In a crawler's track tensioner, two slide blocks carry the idler and one spring pushes it forward; this part joins them. From the spring's axis, the blocks' middles are 98 mm to each side. They are 42 mm wide and 100 mm high, with M16 threads 102 mm out and 32 mm up and down. The spring's seat is 185 mm in diameter and has a 56 mm pocket for a nut, with four M10 threads 32.5 mm across and 18.75 mm up and down. The blocks run between upper and lower rails 103 mm apart, with 6 mm fillet welds in the corners. The rails reach from the frame's walls, 122 mm out from the axis, in to 87 mm at most. At worst the idler pushes back with 113 kN, of which the spring takes 92 kN on a 148 mm circle and a central stop the rest. The need is 200 a year.

The idler's force enters at two points far apart and leaves near the middle, so this is a short beam. A plate laser-cut from S355 does it, with the blocks and the spring seat bearing on its opposite faces. The screws then only hold things together.

The middle is a 185 mm disc that backs the whole spring seat. It is higher than the gap between upper and lower rails, but passes between those of the two sides with 8.6 mm to spare. Two arms make it 236 mm wide and 98 mm high, 1 mm inside the blocks on every side, so that only the blocks touch the rails. The corners are cut by 6 mm to pass the rails' welds.

Bending is highest across the 56 mm hole, which lets the nut through. There 129 mm of height remains. Each block brings 56.5 kN, and the moment is about 3.3 kN m. At 25 mm thick the plate sees some 245 MPa, below its yield of about 345 MPa even if the spring seat gives no help. The four 11 mm holes are too narrow to laser-cut well at this thickness, and lie only 4 mm from the middle hole, so they are drilled.

The part in FreeCAD (millimetres):

```python
"""Yoke. The spring seat is screwed to its disc, and the slide blocks to its arms."""

import math
import FreeCAD as App
import Part
from FreeCAD import Vector

SIDES = (-1, 1)
CLEARANCE = {6: 6.6, 8: 9, 10: 11, 12: 13.5, 14: 15.5, 16: 17.5, 20: 22}
ROLLER_L = 152
SEAL_GAP = 1
SLIDE_H = 100
SLIDE_W = 42
SLIDE_BOLTS = 64
SLIDE_BOLT_Y = 102
SLIDE_Y = (ROLLER_L + SLIDE_W) / 2 + SEAL_GAP
YOKE_CHAMFER = 6
YOKE_T = 25
SPRING_D = 185
POCKET_D = 56
SEAT_PCD = 75
SEAT_SCREWS = [(a * SEAT_PCD / 2 * math.cos(math.radians(30)), b * SEAT_PCD / 2 * math.sin(math.radians(30))) for a in SIDES for b in SIDES]

x = (2 * SLIDE_Y + SLIDE_W - 2) / 2
y = (SLIDE_H - 2) / 2
c = YOKE_CHAMFER
points = [
    Vector(x, -y + c, 0),
    Vector(x, y - c, 0),
    Vector(x - c, y, 0),
    Vector(-x + c, y, 0),
    Vector(-x, y - c, 0),
    Vector(-x, -y + c, 0),
    Vector(-x + c, -y, 0),
    Vector(x - c, -y, 0),
]
arms = Part.Face(Part.makePolygon(points + points[:1])).extrude(Vector(0, 0, YOKE_T))
yoke = arms.fuse(Part.makeCylinder(SPRING_D / 2, YOKE_T)).removeSplitter()

holes = [Part.makeCylinder(POCKET_D / 2, YOKE_T)]
for a in SIDES:
    for b in SIDES:
        holes.append(Part.makeCylinder(CLEARANCE[16] / 2, YOKE_T, Vector(a * SLIDE_BOLT_Y, b * SLIDE_BOLTS / 2, 0)))
for px, py in SEAT_SCREWS:
    holes.append(Part.makeCylinder(CLEARANCE[10] / 2, YOKE_T, Vector(px, py, 0)))

result = yoke.cut(holes)
Part.show(result)
```
